Until a fibre port is used, this plug keeps dust out of its optical bore, and fingers must pull it out with 1 to 10 N. The port is 4.69 mm square, with the next one 6.25 mm away centre to centre; on its axis stands a rigid plastic tube, 2.97 mm outside with a 1.35 mm bore, whose end lies 10.6 mm inside the mouth and which is free over 3.1 mm of its length. A panel has 96 such openings, which makes 384,000 plugs a year, handled indoors.

Closing the tube rather than the square port protects the bore itself, and a round part needs no orientation. A soft TPE fits: its socket, 2.7 mm wide and 2 mm deep, stretches 0.27 mm over the tube, and a soft wall keeps its grip in spite of moulding scatter. The pull-out force still has to be tested. A lead-in at the socket's rim finds the tube, and the step behind the socket seats on its end.

The stem grows from 4.1 to about 4.55 mm, so it clears the port's walls all the way. Outside, the grip widens to 5.8 mm, leaving 0.45 mm to the next plug, and stands 3.9 mm out of the mouth for the fingers.

At this number the plug is injection moulded in many cavities. Cores from both ends keep the walls thin and leave a closed web of 1.5 mm between them. Stem and cores have 1° of draft; the gripping socket has none.

CAD program (CadQuery, mm):

```python
"""Dust plug; z runs outward from its inner end, which sits 12.6 mm inside the port's mouth."""

from math import radians, tan
import cadquery as cq

PLUG_L, STEM_D, STEM_L, FLARE_L, GRIP_D, GRIP_R, PLUG_DRAFT = 16.5, 4.1, 13, 1.5, 5.8, 0.5, 1
HOLLOW_D, HOLLOW_L = 2.8, 9  # depth
SOCKET_D, SOCKET_L, SOCKET_LEAD, CORE_D, CORE_L = 2.7, 2, 0.3, 2, 6  # stretches over the holder tube, and seats on its end

stem_top = STEM_D / 2 + STEM_L * tan(radians(PLUG_DRAFT))
plug = (
    cq.Workplane("XZ")
    .polyline([(0, 0), (STEM_D / 2, 0), (stem_top, STEM_L), (GRIP_D / 2, STEM_L + FLARE_L), (GRIP_D / 2, PLUG_L), (0, PLUG_L)])
    .close()
    .revolve(360, (0, 0), (0, 1))
    .edges(">Z")
    .fillet(GRIP_R)
)
plug = plug.faces(">Z").workplane().circle(HOLLOW_D / 2).cutBlind(-HOLLOW_L, taper=PLUG_DRAFT)
plug = plug.faces("<Z").workplane().circle(CORE_D / 2).cutBlind(-CORE_L, taper=PLUG_DRAFT)
plug = plug.faces("<Z").workplane().cskHole(SOCKET_D, SOCKET_D + 2 * SOCKET_LEAD, 90, SOCKET_L)

result = plug
```
